- The sliding surface between a polished steel ball and the aluminium socket on the end of a robot's rod.
- Ball: 16 mm, on a neck 8 mm thick that points out of the socket's open side and meets the ball in a 2 mm fillet. The socket is put on from the side and is held only by springs.
- The rod swings up to 49° about the ball, several times a second, two shifts a day.
- Socket: its round end is 24 mm across, centred on the ball. Its inside is bored to suit this part, which must stay in when the joint is taken apart.
- Springs press the joint together with 85 N. In a jam about 300 N acts along the rod, square to the opening.
- No grease, as food passes below.
- 1,200 a year; worn ones are replaced.

Without grease the liner itself must slide, so it is acetal. At 1,200 a year it is moulded, with walls kept near one thickness.

It is a half shell. The socket can then come on from the side, and the neck stays clear: with its fillet it takes up asin((4 + 2)/(8 + 2)) = 37° of the ball, and with 49° of swing it reaches 86°, 4° short of the rim at 90°.

The inside is 16.06 mm across and the wall 1.2 mm. A 300 N push along the rod bears on half the ball's disc, about 100 mm², which makes 3 MPa.

A stem on the back holds the liner in the socket. At 8.08 mm it is a press fit in an 8 mm hole, and its end is tapered to start easily. It is hollow, with a 5.4 mm hole, so that its 1.3 mm wall cools like the shell. It ends 11 mm from the ball's centre, 0.3 mm below the edge of its hole, which on the round socket lies √(12² − 4²) = 11.3 mm out.

The part in CadQuery (millimetres):

```python
"""Socket liner. A half shell that opens toward -z, with a hollow stem that is pressed into the socket; in use the ball shuts it in."""

import cadquery as cq

BALL_D = 16
LINER_WALL, LINER_PLAY, LINER_STEM, LINER_HOLE, LINER_END = 1.2, 0.06, 8, 5.4, 11


def half(*points):
    """Half the section of a round piece, from (radius, z) corners."""
    return cq.Workplane("XZ").polyline(points).close()


SEAT_R = (BALL_D + LINER_PLAY) / 2 + LINER_WALL

stem = half(
    (0, 1),
    (LINER_STEM / 2 + 0.04, 1),
    (LINER_STEM / 2 + 0.04, LINER_END - 0.5),
    (LINER_STEM / 2 - 0.3, LINER_END),
    (0, LINER_END),
).revolve(360, (0, 0, 0), (0, 1, 0))

liner = (
    cq.Workplane("XY")
    .sphere(SEAT_R, angle1=0, angle2=90)
    .union(stem)
    .cut(cq.Workplane("XY").sphere(SEAT_R - LINER_WALL))
    .cut(cq.Workplane("XY").circle(LINER_HOLE / 2).extrude(LINER_END + 1))
)

result = liner
```
